A servo motor's front ball bearing sits in an aluminium flange that reaches 100 °C, where a plain aluminium seat would go slack. Please design the piece between them.

z starts at the flange's front face and runs inward. The flange has a bore of 75.92 mm, 18 mm deep, ending in a shoulder with a 55 mm hole. The bearing is 62 mm outside and 16 mm wide, and its rear side rests on that shoulder, so it spans z = 2 to 18. Its outer ring is 52 mm inside, and a shoulder against it should have a bore of 56 mm at most. Four M3 screws come through the shoulder from behind, on a 69 mm circle at 0, 90, 180 and 270°, and reach forward to z = 12.5. They must clamp the outer ring.

A snap ring 33 mm across goes on the shaft from the front. Peak radial load is 2,950 N. Yearly need: 4,000.

A steel cup answers the heat, because it expands like the bearing. It is turned from S235 hollow bar, with the inner and outer seats cut in one chucking so that they share an axis.

The outside is 76 mm, 0.08 mm over the flange's bore. By 100 °C the aluminium gains about 76 × 10e-6 × 80 = 0.06 mm on the steel, so the cup stays tight. Shrinking it in closes its own bore by about 0.03 mm, so that is turned to 62.02 mm.

A lip 2 mm thick with a 56 mm bore bears on the front of the outer ring. The cup is 17.8 mm long, 0.2 mm short of the shoulder. The screws therefore pull the lip against the ring and the ring against the flange; a full-length cup could bottom first and leave the ring loose. The M3 threads are 7 mm deep, in the middle of the 7 mm wall.

The model, in CadQuery:

```python
"""Bearing retainer. z starts at the flange's front face and runs inward."""

import cadquery as cq

LEAD_IN = 0.5
FRONT_OD = 62
FRONT_W = 16
H6 = 0.01  # half of what the bore is turned over the bearing
RETAINER_D = 76
RETAINER_NOSE_D, RETAINER_NOSE_L = 66, 3
RETAINER_LIP_D, RETAINER_LIP_T = 56, 2  # the 6206's abutment
RETAINER_NIP = 0.2  # it ends short of the flange's shoulder, so that its screws clamp the outer ring
RETAINER_L = RETAINER_LIP_T + FRONT_W - RETAINER_NIP
RETAINER_PCD, RETAINER_SCREWS, RETAINER_THREAD_L = 69, 4, 7  # screwed from inside
M3 = 3


def half_section(outline):
    return cq.Workplane("XZ").polyline([(d / 2, z) for d, z in outline]).close()


RETAINER_BORE = [(FRONT_OD + 2 * H6 + 2 * LEAD_IN, RETAINER_L), (FRONT_OD + 2 * H6, RETAINER_L - LEAD_IN), (FRONT_OD + 2 * H6, RETAINER_LIP_T), (RETAINER_LIP_D, RETAINER_LIP_T)]
RETAINER_MOUTH = [(RETAINER_LIP_D, 2 * LEAD_IN), (RETAINER_LIP_D + 4 * LEAD_IN, 0)]
RETAINER_NOSE = [(RETAINER_NOSE_D - 2 * LEAD_IN, 0), (RETAINER_NOSE_D, LEAD_IN), (RETAINER_NOSE_D, RETAINER_NOSE_L), (RETAINER_D, RETAINER_NOSE_L)]
RETAINER_RIM = [(RETAINER_D, RETAINER_L - LEAD_IN), (RETAINER_D - 2 * LEAD_IN, RETAINER_L)]

retainer = (
    half_section([*RETAINER_NOSE, *RETAINER_RIM, *RETAINER_BORE, *RETAINER_MOUTH])
    .revolve(360, (0, 0), (0, 1))
    .faces(">Z")
    .workplane(origin=(0, 0, RETAINER_L))
    .polarArray(RETAINER_PCD / 2, 0, 360, RETAINER_SCREWS)
    .hole(M3, RETAINER_THREAD_L)
)

result = retainer
```
